This bracket joins a toy robot's head, face mask and right jaw to the flat right side of its gearbox. All sizes are in mm from the front one of two gearbox holes (2.6 across, 3 deep), in directions square to the head; the second hole is 6.5 back and 1.4 up.

- Head: a socket 3.6 across and 5.2 deep, facing down, its mouth 12.1 ahead and 9.8 up.
- Mask: a socket 2.6 across and 3.9 deep, facing back, its mouth 14.5 ahead and 4.8 up. Both these axes lie 1.5 out from the gearbox.
- Jaw: it needs a 3.6 peg, 2.3 ahead and 8 up, from 11.5 to 17.5 out, and a 2.8 peg, 12 ahead and 1.9 up, from 11.5 to 14.5 out.

Children push these fits together and apart by hand, with up to 20 N, also sideways on the jaw. We need 200,000 a year.

Four neighbours meet here from three directions, so the bracket is a flat plate, 3 mm thick, with one or two pegs for each of them. One ABS moulding replaces what would otherwise be several pins.

The plate lies against the gearbox and holds on with two 2.6 mm pins. The head and mask pegs rise from its edges, in the middle of its thickness. The 3.6 mm head peg is a little wider than the plate and bulges on both faces.

The jaw sits further out, so two round bars reach 8.5 mm from the plate before their pegs begin. They are 5.6 and 4.8 mm thick at the root and cored from the gearbox side to walls of about 1.3 mm, so that they don't sink. With 20 N across the middle of the jaw peg, the thicker bar sees 20 x 11.5 = 230 N mm at its root, or about 14 MPa. The thinner bar is the weaker one: 20 N across the middle of its peg gives 20 x 10 = 200 N mm at its root, or about 19 MPa. ABS yields at about 40 MPa, so it carries both well.

CAD program (CadQuery, mm):

```python
"""Right neck, drawn as the left one and mirrored.
The mouth of the front gearbox hole, from which the brief measures, is at (-7.5, 6.5, -6); -x is outward, -y ahead and +z up, square to the head."""

from math import cos, radians, sin, tan
import cadquery as cq


def polar(start, length, angle):
    return (start[0] + length * cos(radians(angle)), start[1] + length * sin(radians(angle)))


WALL = 1.3
DRAFT, SLIM_DRAFT = 1, 0.6  # of walls; of ribs, pegs and sockets
LEAD = 0.3  # lead-in of pegs and sockets
NAPE_X = 7.5
HEAD_SOCKET_AT = (9, -5.6)
HEAD_PEG_D, HEAD_PEG_L = 3.6, 5.2
NECK = [(-8, -6.5), (-3, -7.5), (6, -8.4), (15.5, -7), (15.5, -2.5), (8, 4.8), (1, 4.8), (-2, 3.8), (-8, 3.8)]
NECK_X, NECK_T, NECK_PINS, NECK_PIN_D = NAPE_X, 3, [(6.5, -6), (13, -4.6)], 2.6
JAW_AT, JAW_DROOP, JAW_PEG_D, JAW_BAR_D, JAW_BAR_X = (4.2, 2), 32, 3.6, 6, 19
KNEE, KNEE_PEG_D, KNEE_BAR_D, KNEE_X = 11.5, 2.8, 4.8, 19
KNEE_AT = polar(JAW_AT, -KNEE, JAW_DROOP)
FACE_PEG_Z = -1.2
FACE_PEG_D = 2.6
JAW_OUT = [(7, -28.4), (21.2, -26.8, 3), (24.6, -14.5, 10), (25, 7)]


def peg(at, direction, d, length, fit=3):
    """A peg from a point: a drafted shank, a straight end that fits, and a lead-in."""
    shank = length - fit
    root = [(d / 2 + shank * tan(radians(SLIM_DRAFT)), 0), (d / 2, shank)] if shank > 0 else [(d / 2, 0)]
    upright = (
        cq.Workplane("XZ")
        .polyline([(0, 0), *root, (d / 2, length - LEAD), (d / 2 - LEAD, length), (0, length)])
        .close()
        .revolve(360, (0, 0), (0, 1))
    )
    return upright.val().moved(cq.Plane(at, normal=direction).location)


def bar(d, at, start, end):
    """A drafted round bar along x, d wide at its start."""
    return cq.Workplane("YZ", origin=(start, *at)).circle(d / 2).extrude(end - start, taper=DRAFT)


def make_left_neck():
    """Pins into the gearbox."""
    face, middle = NECK_X + NECK_T, HEAD_SOCKET_AT[0]
    neck = (
        cq.Workplane("YZ", origin=(NECK_X, 0, 0))
        .polyline(NECK)
        .close()
        .extrude(NECK_T)
        .edges("|X")
        .fillet(0.8)
    )
    for at in NECK_PINS:
        neck = neck.union(peg((NECK_X, *at), (-1, 0, 0), NECK_PIN_D, 3))
    return (
        neck
        .union(peg((*HEAD_SOCKET_AT, NECK[-1][1] - 0.5), (0, 0, 1), HEAD_PEG_D, HEAD_PEG_L + 0.4, 6))
        .union(peg((middle, NECK[0][0] + 0.5, FACE_PEG_Z), (0, -1, 0), FACE_PEG_D, 4, 5))
        .union(bar(JAW_BAR_D - 0.4, JAW_AT, face, JAW_BAR_X))
        .union(peg((JAW_BAR_X, *JAW_AT), (1, 0, 0), JAW_PEG_D, JAW_OUT[-1][0] - JAW_BAR_X))
        .cut(bar(JAW_BAR_D - 2 * WALL - 0.4, JAW_AT, NECK_X, JAW_BAR_X - WALL))
        .union(bar(KNEE_BAR_D, KNEE_AT, face, KNEE_X))
        .union(peg((KNEE_X, *KNEE_AT), (1, 0, 0), KNEE_PEG_D, 3))
        .cut(bar(KNEE_BAR_D - 2 * WALL, KNEE_AT, NECK_X, KNEE_X - 2 * WALL))
    )


piece = make_left_neck()

result = piece.mirror("YZ")
```
